The grinder's table lies on its ways by weight alone, so it must be tied to the bed while a forklift moves the machine. Two ties do this; this one is for the left end, 120 a year.

Take the M8 thread in the bed's front face as zero. The upper fixing is an M8 nut in the table's lengthwise T-slot, 32 mm to the right and 100 mm up. Bed and table are flush there. The tie must stay below the table's top, 136 mm up.

By estimate the table and its load weigh 450 kg. A sharp turn at 0.5 g pulls 2200 N lengthwise. The other tie stands upright and hardly helps, so this one must take it all.

On site the upper screw comes out. The tie then swings down and stays on its lower screw for good, while stops on the moving table pass 47 mm above that screw.

Both fixings lie in one plane, so a flat strap will do, with no bend. It is laser cut from 5 mm mild steel and painted, since it stays on the machine.

Its two 9 mm holes are √(32² + 100²) = 105 mm apart. Because the strap leans, 2200 N lengthwise becomes 2200 x 105 / 32 = 7200 N along it. Beside a hole the section is (44 - 9) x 5 = 175 mm², so the stress is only 41 MPa.

The nut could slide along its slot, so the upper screw must clamp hard. At 20 N m an M8 screw clamps with about 20 / (0.2 x 0.008) = 12500 N. With a friction of 0.1 at the strap and at the nut, that holds 2 x 0.1 x 12500 = 2500 N, just above the 2200 N. The screw must therefore be tightened to 20 N m before the machine is lifted.

Alone, the strap holds the table one way only. Thrown to the right, the table pulls it tight. Thrown to the left, the table is pushed up by the strap with 2200 x 100 / 32 = 6900 N, but weighs only 4400 N, so it lifts and shifts. So the other tie can't stay upright, but must lean the opposite way. This is asked of its designer and the bed's: its thread in the bed moves 32 mm to the right, and its holes go from 78 to 84 mm apart. It then takes the throw to the left, with 2200 x 84 / 32 = 5800 N along it. Both ties must therefore be on before the machine is lifted. STRAPS in the model below has the other tie's new place.

The lower end matters more than the stress. It runs 26 mm past its hole and the strap is 44 mm wide, so its corners reach √(26² + 22²) = 34 mm from the screw. However the strap hangs, the table's stops clear it at 47 mm.

The upper end runs 28 mm past its hole. Its highest corner is then 133 mm up, under the table's top.

The part in build123d (millimetres):

```python
"""Left strap, drawn flat along x with its lower hole at the origin. STRAPS gives the screws' places on the machine."""

from math import dist
from build123d import *

CUT = Mode.SUBTRACT
STANDING = (Align.CENTER, Align.CENTER, Align.MIN)
SKETCH_PLANES = {"X": Plane.YZ, "Y": Plane.XZ, "Z": Plane.XY}
SIDES = {"+X": ((0, 1, 0), (1, 0, 0)), "-X": ((0, -1, 0), (-1, 0, 0)), "+Y": ((-1, 0, 0), (0, 1, 0)), "-Y": ((1, 0, 0), (0, -1, 0)),
         "+Z": ((1, 0, 0), (0, 0, 1)), "-Z": ((1, 0, 0), (0, 0, -1))}
CENTRE = [(0, 0)]


def span(size, at=0):
    return size if isinstance(size, (tuple, list)) else (at - size / 2, at + size / 2)


def length(ends):
    return abs(ends[1] - ends[0])


def grid(us, vs):
    return [(u, v) for u in us for v in vs]


def spot(axis, at, point):
    """A point from its place along an axis and its two other coordinates, in the order x, y, z."""
    k = "XYZ".index(axis)
    return (*point[:k], at, *point[k:2])


def on(side, at, points=CENTRE, frame=Pos(), turn=0):
    """Places on a face that looks to that side, with their z out of it."""
    return [frame * Plane(spot(side[1], at, point), *SIDES[side]).location * Rot(0, 0, turn) for point in points]


CLEAR = {4: 4.5, 5: 5.5, 6: 6.6, 8: 9, 10: 11, 12: 13.5, 16: 17.5}
DOG_Z = 844
STRAPS, STRAP_W, STRAP_T = [((-654, 744), (-622, DOG_Z)), ((687, 748), (655, 826))], 44, 5


def outline(points):
    """A sketch through corners (u, v) or (u, v, radius)."""
    with BuildSketch(mode=Mode.PRIVATE) as sketch:
        Polygon(*[point[:2] for point in points], align=None)
        for u, v, *r in points:
            if any(r):
                fillet(sketch.vertices().sort_by_distance((u, v, 0))[0], r[0])
    return sketch.sketch


def corners(u, v, r=0):
    (u0, u1), (v0, v1) = span(u), span(v)
    return [(u0, v0, r), (u1, v0, r), (u1, v1, r), (u0, v1, r)]


def pull(sketch, ends, axis="Z", mode=Mode.ADD):
    start, way = min(span(ends)), spot(axis, 1, (0, 0))
    extrude(Pos(spot(axis, start, (0, 0))) * (SKETCH_PLANES[axis] * sketch), length(span(ends)), dir=way, mode=mode)


def prism(points, ends, axis="Z", mode=Mode.ADD):
    pull(outline(points), ends, axis, mode)


def block(x, y, z, mode=Mode.ADD, r=0, axis="Z"):
    """r rounds the edges along the axis."""
    sizes = {"X": x, "Y": y, "Z": z}
    ends = sizes.pop(axis)
    prism(corners(*sizes.values(), r), ends, axis, mode)


def rod(d, ends, points=CENTRE, axis="Z", mode=Mode.ADD):
    with Locations(*on("+" + axis, min(span(ends)), points)):
        Cylinder(d / 2, length(span(ends)), align=STANDING, mode=mode)


def bore(d, ends, points=CENTRE, axis="Z"):
    rod(d, ends, points, axis, CUT)


screws = STRAPS[0]
beyond = 28

with BuildPart() as part:
    block((-26, dist(*screws) + beyond), STRAP_W, (0, STRAP_T), r=2)
    bore(CLEAR[8], (0, STRAP_T), grid((0, dist(*screws)), [0]))

result = part.part
```
